- Upper half of a clamp that holds a welding hose pack on a robot's wrist.
- The hose is corrugated, 28.3 across. Its axis lies in the parting plane, which is the datum.
- The lower half is 50 wide across the hose and 30 long along it. It has M4 threads, 12 deep, 20 either side of the hose axis.
- The hose pulls with up to 50 N in any direction as the wrist turns.
- Close to the arc: heat and spatter.
- The hose is a wearing part, so the clamp is opened often, with one hex key.
- 48 needed each year.

Spatter, heat and frequent tightening speak against a printed plastic clamp, so the cap is milled from 6061 bar. It is a block 50 × 30 × 20 mm with a half-round of 28.3 mm, the hose's own size. The 30 mm length spans several corrugations, but a smooth half-round wouldn't stop the hose from sliding: the two halves meet before they squeeze the hose, so the pull of 50 N along it would not be held. A rib therefore runs round the half-round at mid-length, 1.5 mm high and 1.2 mm wide. It drops into one groove and holds the hose without crushing it: 50 N on the 63 mm² of the rib's side is 0.8 N/mm². The brief doesn't give the size of the grooves, so measure one on the hose before milling: it must be wider and deeper than the rib. The half-round is milled from both ends, which leaves the rib standing between them.

Two M4 screws pass straight through, 20 mm either side of the hose. That leaves 3.6 mm of metal between hole and hose. At 50 N the screws are hardly loaded, and one key opens both.

Over the hose's crown 5.9 mm remains. The full 20 mm height lets common M4 × 30 screws reach 10 mm into the lower half, within its 12 mm of thread.

Tumbling takes off the sharp edges of the half-round and its rib, which would otherwise cut into a moving hose.

CAD program (build123d, mm):

```python
"""Hose saddle cap."""

from collections import namedtuple
from build123d import *

X = Vector(1, 0, 0)
Y = Vector(0, 1, 0)
CUT = Mode.SUBTRACT


def grid(us, vs):
    return [(u, v) for u in us for v in vs]


def corners(us, vs):
    return [(us[0], vs[0]), (us[1], vs[0]), (us[1], vs[1]), (us[0], vs[1])]


def both(*values):
    return sorted(sign * v for v in values for sign in (-1, 1))


Metric = namedtuple("Metric", "pitch head key hole sink")
M = {3: Metric(0.5, 5.5, 2.5, 3.4, 6.5), 4: Metric(0.7, 7, 3, 4.5, 7.5), 5: Metric(0.8, 8.5, 4, 5.5, 9.5), 6: Metric(1, 10, 5, 6.6, 11),
     8: Metric(1.25, 13, 6, 9, 15), 10: Metric(1.5, 16, 8, 11, 18), 12: Metric(1.75, 18, 10, 13.5, 20), 16: Metric(2, 24, 14, 17.5, 26)}
PACK_D = 28.3
SADDLE_L = 30
SADDLE_W = 50
SADDLE_CAP_H = 20
SADDLE_CAP_SCREWS = both(20)
SADDLE_RIB_H, SADDLE_RIB_W = 1.5, 1.2  # must be less than the depth and width of the hose's grooves


def on_y(y, spots):
    return [Vector(u, y, v) for u, v in spots]


def facing(origin, way, x=None):
    return Plane(origin=origin, z_dir=way, x_dir=x or (Y if abs(way.X) > 0.9 else X))


def outline(points, radius=0.0):
    with BuildSketch() as sketch:
        Polygon(*(points if sum(a[0] * b[1] - a[1] * b[0] for a, b in zip(points, points[1:] + points[:1])) > 0 else points[::-1]), align=None)
        if radius:
            fillet(sketch.vertices(), radius)
    return sketch.sketch


def prism(points, depth, plane=Plane.XY, radius=0.0, draft=0.0, mode=Mode.ADD):
    return extrude(plane * outline(points, radius), depth, taper=draft, mode=mode)


def slab(xs, ys, zs, radius=0.0, draft=0.0, mode=Mode.ADD):
    return prism(corners(xs, ys), zs[1] - zs[0], Plane.XY.offset(zs[0]), radius, draft, mode)


def turned(profile, plane=Plane.XY, mode=Mode.ADD):
    """Revolves (diameter, z) points about the plane's normal."""
    return revolve(plane * (Plane.XZ * outline([(d / 2, z) for d, z in profile])), Axis(plane.origin, plane.z_dir), mode=mode)


def round_bar(d, start, end, plane=Plane.XY, mode=Mode.ADD):
    return turned(corners((0, d), (start, end)), plane, mode)


def drill(points, way, d, depth, above=0.0):
    """Holes into a face that looks along way."""
    with Locations(*[Location(facing(p + way * above, way)) for p in points]):
        Cylinder(d / 2, depth + above, align=(Align.CENTER, Align.CENTER, Align.MAX), mode=CUT)


def saddle_half(height):
    """The halves close round the corrugated hose, which lies along z; what runs inside it slides and turns freely."""
    slab(both(SADDLE_W / 2), (0, height), both(SADDLE_L / 2))
    round_bar(PACK_D, *both(SADDLE_L / 2), mode=CUT)


with BuildPart() as cap:
    saddle_half(SADDLE_CAP_H)
    turned(corners((PACK_D - 2 * SADDLE_RIB_H, PACK_D + 1), both(SADDLE_RIB_W / 2)))  # rib that sits in one groove of the hose
    slab(both(SADDLE_W / 2), (-PACK_D, 0), both(SADDLE_L / 2), mode=CUT)  # it ends at the parting plane
    drill(on_y(SADDLE_CAP_H, grid(SADDLE_CAP_SCREWS, [0])), Y, M[4].hole, SADDLE_CAP_H)

result = cap.part
```
